The thumb of a robotic hand swings across the palm on a fixed axle. This post holds the axle above the hand's frame.

Datum: x from the wrist face, y inward from the axle line, z up from the frame.

- Axle 4.005 mm, pressed in, along x at y = 0, z = 26.
- The thumb's swinging carrier starts at x = 28.9, behind a 0.2 mm shim. Its flat underside passes over the post 4 mm from the axle line.
- The post stops the carrier at 60 degrees outward and 40 inward from upright.
- Two M2.5 screws from below at x = 16.5 and 23.3, y = 3; two 1.5 mm dowels at x = 12.9 and 26.9, y = 3.
- A frame rib stands at y = 6.6 up to z = 8.5. A ledge leaves 2.4 mm outside the axle line from z = 8 to 12.5.
- Load: 297 N from the thumb's drive, parallel to the frame, 45 degrees to the axle, at x = 37.5, z = 18.
- 300 a year.

Rib and ledge leave little width low down, so the foot is 7 mm wide and the head flares outward from z = 8.5, just clear of the ledge. The post fills x = 11.1 to 28.7, which gives the axle a long seat and spreads the screws and dowels.

The load's sideways part is 210 N. The carrier turns freely, so this part reaches the post at the axle, 26 mm above the foot. It makes 5.5 N m, or 780 N in each screw as the foot tips on an edge 3.5 mm away. The dowels, 14 mm apart, take its twist. The part along the axle acts 18 mm up and adds about 260 N to one of the screws. That is 1040 N on 3.4 mm², or 306 MPa, two thirds of an A2-70 screw's yield point, so the threads get 8.5 mm deep holes in aluminium 7075-T6.

Two slopes on the head, each 3.98 mm from the axle line, are the stops: the carrier's underside lands flat on one at 60 degrees and on the other at 40. The post is milled from both sides, and the axle's seat is reamed to 3.99 mm for the press fit.

CAD program (FreeCAD, mm):

```python
"""Thumb post. The carrier stops on the two slopes of its head.

Here y = 0 lies 23 mm inward of the axle line, and z = 0 lies 10.5 mm above the frame.
"""

import math
import FreeCAD as App
import Part
from FreeCAD import Vector

SWING_PIN_HOLE = 3.99
DOWEL_D = 1.5
PLATE_Z = (-12.5, -10.5)
THUMB_AXIS = (-23, 15.5)  # y and z of the opposition axis
POST_X = (11.1, 28.7)
HUB_R = 4
OPPOSE_LEAN = (60, -40)  # from outward to across the palm
OPPOSE_MID = sum(OPPOSE_LEAN) / 2
POST_SCREWS, POST_DOWELS = [(16.5, -20), (23.3, -20)], [(12.9, -20), (26.9, -20)]


def outline(*points):
    """A face through (x, y) or (x, y, corner radius)."""
    spots, edges, ends = [Vector(p[0], p[1], 0) for p in points], [], []
    for k, p in enumerate(points):
        at = spots[k]
        if len(p) == 2:
            ends.append((at, None, at))
            continue
        a = (spots[k - 1] - at).normalize()
        b = (spots[(k + 1) % len(spots)] - at).normalize()
        half = a.getAngle(b) / 2
        reach = p[2] / math.tan(half)
        middle = at + (a + b).normalize() * (p[2] / math.sin(half) - p[2])
        ends.append((at + a * reach, middle, at + b * reach))
    for k, (first, middle, last) in enumerate(ends):
        if (first - ends[k - 1][2]).Length > 1e-6:
            edges.append(Part.LineSegment(ends[k - 1][2], first).toShape())
        if middle is not None:
            edges.append(Part.Arc(first, middle, last).toShape())
    return Part.Face(Part.Wire(edges))


def oblong(x0, x1, y0, y1, r):
    return outline((x0, y0, r), (x1, y0, r), (x1, y1, r), (x0, y1, r))


def swung(spot, angle, about):
    """Where spot lies from about, once it is turned by angle."""
    turned = App.Rotation(Vector(0, 0, 1), angle).multVec(Vector(spot[0], spot[1], 0))
    return turned.x + about[0], turned.y + about[1]


def along_x(face, x0, x1):
    """Extrudes a (y, z) sketch."""
    placement = App.Placement(Vector(x0, 0, 0), App.Rotation(Vector(1, 1, 1), 120))
    return face.transformed(placement.toMatrix()).extrude(Vector(x1 - x0, 0, 0))


def along_z(face, z0, z1):
    """Extrudes an (x, y) sketch."""
    return face.translated(Vector(0, 0, z0)).extrude(Vector(0, 0, z1 - z0))


def upright_holes(d, spots, z0, z1):
    return [Part.makeCylinder(d / 2, z1 - z0, Vector(x, y, z0)) for x, y in spots]


(y, z), (x0, x1), (outward, across), high = THUMB_AXIS, POST_X, OPPOSE_LEAN, HUB_R - 0.02
inner, outer = swung((5.1, high), across, THUMB_AXIS), swung((-5.1, high), outward, THUMB_AXIS)
ridge = swung((0, high / math.cos(math.radians(outward - OPPOSE_MID))), OPPOSE_MID, THUMB_AXIS)

post = along_x(outline((y - 0.5, PLATE_Z[1]), (inner[0], PLATE_Z[1]), inner, (*ridge, high), outer, (y - 0.5, -2, 5)), x0, x1)
post = post.common(along_z(oblong(x0, x1, y - 10, inner[0] + 0.1, 2.6), -20, 30))

holes = [Part.makeCylinder(SWING_PIN_HOLE / 2, 45, Vector(0, y, z), Vector(1, 0, 0))]
holes += upright_holes(2.5, POST_SCREWS, PLATE_Z[1], -2)
holes += upright_holes(DOWEL_D, POST_DOWELS, PLATE_Z[1], PLATE_Z[1] + 3.5)
for hole in holes:
    post = post.cut(hole)

result = post.removeSplitter()
Part.show(result)
```
